- Carries a ram unit and a travel drive along a gantry beam.
- Datum: midway between the rails, on the ram's centre line. x points toward the second head, z up.
- Behind: four ball blocks, 60 high, at x 70 and −330, z ±120, each with M8 threads on 40 x 40.
- In front: the ram unit's flange, 240 x 320, centred at z −20. Six M12 at x ±100, z −160, −20 and 120; 10 mm dowels at x ±100, z 50.
- In front: the drive, axis at x −223, z 22. Four M8 lie 58 either side of it, 91 below and 117 above. Its 64 mm pinion enters from the front and shifts 2 mm up or down.
- End buffers strike at the outer edge, z ±120, with 19 kN in all.
- In front: an 8 mm pin at x −223, z 136, against which a set screw in the drive's plate sets the mesh.
- At the inner edge, x 120: a bar with the buffers between the two heads, on two M8 at z −50 and 10. Heads that meet at full speed strike with 29 kN in all.
- Behind: the cable arm, held from the front by three M8 screws at x −105, −70 and −35, z 157; the felt pinion that greases the rack, on an M10 axle at x −364, z 34; a grease block, on two M4 at x 99 and 115, z −34.
- Behind, at z 185: the earth screw, M6 at x −200, and the blade for the switch between the heads, on two M6 at x 80 and 110.
- Head: 200 kg, at most 369 mm in front of the rails.
- 12 a year.

One flat plate can hold everything, because the blocks, the flange and the drive bolt to parallel faces. It is 500 x 400, laser-cut from 20 mm S235 and ground to 19.5, so that four blocks on two rails are not pulled out of line.

The flange covers some of the inner blocks' screws, so all block screws sit in pockets 8.5 deep. That leaves 11 mm of steel under their heads. The head's weight should not rest on screw friction. Two reamed 8 mm holes at z 154 take pins that lie on top of the upper blocks, whose edge is at z 150.

The drive's opening is 70 mm. The 64 mm pinion passes through it with the gearbox and still has 3 mm all round for setting the mesh.

Threads for the strikers are in the outer edge, at mid-thickness, so a buffer pushes along the plate. The head's mass lies up to 340 mm in front of that line, so a stop still bends the plate: 19 kN x 0.34 m is at most 6.5 kN m. The blocks, 400 apart, take it as 16 kN on each pair. At the flange's edge, 210 mm from the outer pair, that makes 3.4 kN m, or about 134 MPa, and S235 of this thickness yields at 225.

Two heads that meet strike harder, with 29 kN. Half of a head's mass, the ram with its load and drive, is about 370 mm in front of the rails, and the rest on average 95. The mass centre is thus some 200 mm in front of the buffers on the bar: 29 kN x 0.2 m is 5.8 kN m, or 14.5 kN on each pair of blocks. This stop pulls the plate away from the flange's edge, so it bends at the flange's bolts, 230 mm from the outer pair: 3.3 kN m, or about 150 MPa with the holes taken off, still below yield.

CAD program (build123d, mm):

```python
"""Carriage plate near. It lies on its back face: X is the brief's x, Y is the brief's z, and Z runs from the back face toward the front. The origin is the brief's datum, on the back face."""

from typing import NamedTuple
from build123d import *

DOWN = (0, 0, -1)
BACK = (0, 1, 0)
RIGHT = (1, 0, 0)
PITCH = {3: 0.5, 4: 0.7, 5: 0.8, 6: 1, 8: 1.25, 10: 1.5, 12: 1.75, 16: 2, 24: 3}  # ISO 261
CORE = {4: 3.3, 5: 4.2, 6: 5, 8: 6.8, 10: 8.5, 12: 10.2, 16: 14, 24: 21}  # tap drills
CLEAR = {3: 3.4, 4: 4.5, 5: 5.5, 6: 6.6, 8: 9, 12: 13.5, 16: 17.5}  # ISO 273
M8_POCKET = (15, 8.5)
GRIND = 0.5
EDGE_BREAK = 0.4  # chamfer on the plate's outline, on both faces


class Holes(NamedTuple):
    """Like holes in one face. kind: drill, ream, bore, tap (through) or blind (tapped to depth)."""
    face: Plane
    spots: list
    d: float
    depth: float
    kind: str = "drill"
    pocket: tuple = None
    sink: float = 0
    fine: float = 0  # the pitch of a fine thread


def top(z):
    return Plane.XY.offset(z)


def grid(xs, ys):
    return [(x, y) for x in xs for y in ys]


def corners(x, y):
    return grid((-x, x), (-y, y))


RAIL_Z, RAIL_GAP = 2510, 240  # midway between the rails: all upper heights count from here


class Guide(NamedTuple):
    """A profile rail and its square ball block."""
    rail_w: float
    rail_h: float
    pitch: float
    screw: int
    pocket: tuple
    block_w: float
    height: float
    body_l: float
    seal_l: float
    holes: tuple
    thread_l: float


X_GUIDE = Guide(28, 26, 80, 8, (14, 12), 60, 45, 70, 14, (20, 20), 10)  # HGR30, HGH30CA
MODULE = 2
RACK_Z = RAIL_Z + 52
PINION_TEETH = 30
PINION_R = MODULE * PINION_TEETH / 2
END_THREAD_L = 16
FELT_TEETH = 18
FELT_U = 364
FELT_R = MODULE * FELT_TEETH / 2
SWITCH_PITCH = 14
SWITCH_SPOTS = [(-SWITCH_PITCH / 2, 0), (SWITCH_PITCH / 2, 0)]
CARRIAGE_L, CARRIAGE_H, CARRIAGE_STOCK, CARRIAGE_IN = 500, 400, 20, 120
CARRIAGE_T, CARRIAGE_OUT = CARRIAGE_STOCK - GRIND, CARRIAGE_L - CARRIAGE_IN
X_BLOCK_U, SHAFT_HOLE_D = (50 - CARRIAGE_IN, CARRIAGE_OUT - 50), 70
PIN_D = 8
BAR_SCREW_Z = 30
HEADER = (28, 26, 14)
HEADER_Z = -34
HEADER_U, HEADER_SPOTS = HEADER[1] / 2 - CARRIAGE_IN, [(0, -8), (0, 8)]
BACK_ROW_Z, EARTH_U, GAP_SWITCH_U = 185, 200, -84  # on the plate's back, above the beam
GAP_FOOT = 50
X_PINION_U, X_PINION_Z = 223, RACK_Z - PINION_R
STAND_Z = RAIL_Z - 20
FLANGE_BOLTS, FLANGE_DOWELS = grid((-100, 100), (-140, 0, 140)), [(-100, 70), (100, 70)]
TOW_U = 70
TOW_SCREW_Z = RAIL_Z + 157
TOW_SCREWS = (-35, 0, 35)
WORM_SLOTS = grid((-58, 58), (-91, 117))
WORM_PIN = (0, 114)


def moved(spots, dx=0, dy=0):
    return [(x + dx, y + dy) for x, y in spots]


BLADE_SPOTS = [(10 - GAP_FOOT, 0), (-10, 0)]


def carriage_holes(s):
    face, back, t, pinion_y = top(CARRIAGE_T), Plane((0, BACK_ROW_Z, 0), RIGHT, DOWN), CARRIAGE_T, X_PINION_Z - RAIL_Z
    holes = {
        "blocks": Holes(face, [p for u, y in grid(X_BLOCK_U, (-RAIL_GAP / 2, RAIL_GAP / 2)) for p in moved(corners(*X_GUIDE.holes), s * u, y)], CLEAR[8], t, pocket=M8_POCKET),
        "tow": Holes(face, [(s * TOW_U + x, TOW_SCREW_Z - RAIL_Z) for x in TOW_SCREWS], CLEAR[8], t, pocket=M8_POCKET),
        "flange": Holes(face, moved(FLANGE_BOLTS, 0, STAND_Z - RAIL_Z), 12, t, "tap"),
        "dowels": Holes(face, moved(FLANGE_DOWELS, 0, STAND_Z - RAIL_Z), 10, t, "ream"),
        "gearbox": Holes(face, moved(WORM_SLOTS, s * X_PINION_U, pinion_y), 8, t, "tap"),
        "shaft": Holes(face, [(s * X_PINION_U, pinion_y)], SHAFT_HOLE_D, t),
        "felt": Holes(face, [(s * FELT_U, RACK_Z - FELT_R - RAIL_Z)], 10, t, "tap"),
        "block pins": Holes(face, [(s * u, (RAIL_GAP + X_GUIDE.block_w + PIN_D) / 2) for u in X_BLOCK_U], PIN_D, t, "ream"),
        "jack pin": Holes(face, moved([WORM_PIN], s * X_PINION_U, pinion_y), PIN_D, t, "ream"),
        "strikers": Holes(Plane((s * CARRIAGE_OUT, 0, t / 2), BACK, (s, 0, 0)), grid((-RAIL_GAP / 2, RAIL_GAP / 2), (0,)), 6, END_THREAD_L, "blind"),
        "header": Holes(Plane((s * HEADER_U, HEADER_Z, 0), BACK, DOWN), HEADER_SPOTS, 4, 8, "blind"),
        "earth": Holes(back, [(s * EARTH_U, 0)], 6, 11, "blind")}
    if s > 0:
        holes["switch"] = Holes(back, moved(SWITCH_SPOTS, GAP_SWITCH_U), 4, 10, "blind")
    else:
        holes["blade"] = Holes(back, moved(BLADE_SPOTS, CARRIAGE_IN), 6, 11, "blind")
        holes["bar"] = Holes(Plane.YZ.offset(CARRIAGE_IN), [(STAND_Z - RAIL_Z + k * BAR_SCREW_Z, t / 2) for k in (-1, 1)], 8, 13, "blind")
    return holes


HANGING = (Align.CENTER, Align.CENTER, Align.MAX)


def drill(*groups):
    """Cuts groups of holes into the part that is being built."""
    for h in groups:
        with Locations(*[h.face.location * Pos(x, y) for x, y in h.spots]):
            Cylinder(h.d / 2, h.depth, align=HANGING, mode=Mode.SUBTRACT)
            if h.kind == "blind":
                Cylinder(CORE[h.d] / 2, h.depth + 3 * PITCH[h.d], align=HANGING, mode=Mode.SUBTRACT)
            if h.pocket:
                Cylinder(h.pocket[0] / 2, h.pocket[1], align=HANGING, mode=Mode.SUBTRACT)
            if h.sink:
                Cone(h.d / 2, h.sink / 2, (h.sink - h.d) / 2, align=HANGING, mode=Mode.SUBTRACT)


def outer_edges(part, axis=Axis.Z):
    """The outline of both faces of a flat plate, or of both ends of a tube or bar."""
    faces = part.faces().sort_by(axis)
    return faces[0].outer_wire().edges() + faces[-1].outer_wire().edges()


s = -1

with BuildPart() as p:
    with BuildSketch(), Locations((s * (CARRIAGE_L / 2 - CARRIAGE_IN), 0)):
        RectangleRounded(CARRIAGE_L, CARRIAGE_H, 5)
    extrude(amount=CARRIAGE_T)
    chamfer(outer_edges(p), EDGE_BREAK)
    drill(*carriage_holes(s).values())

result = p.part
```
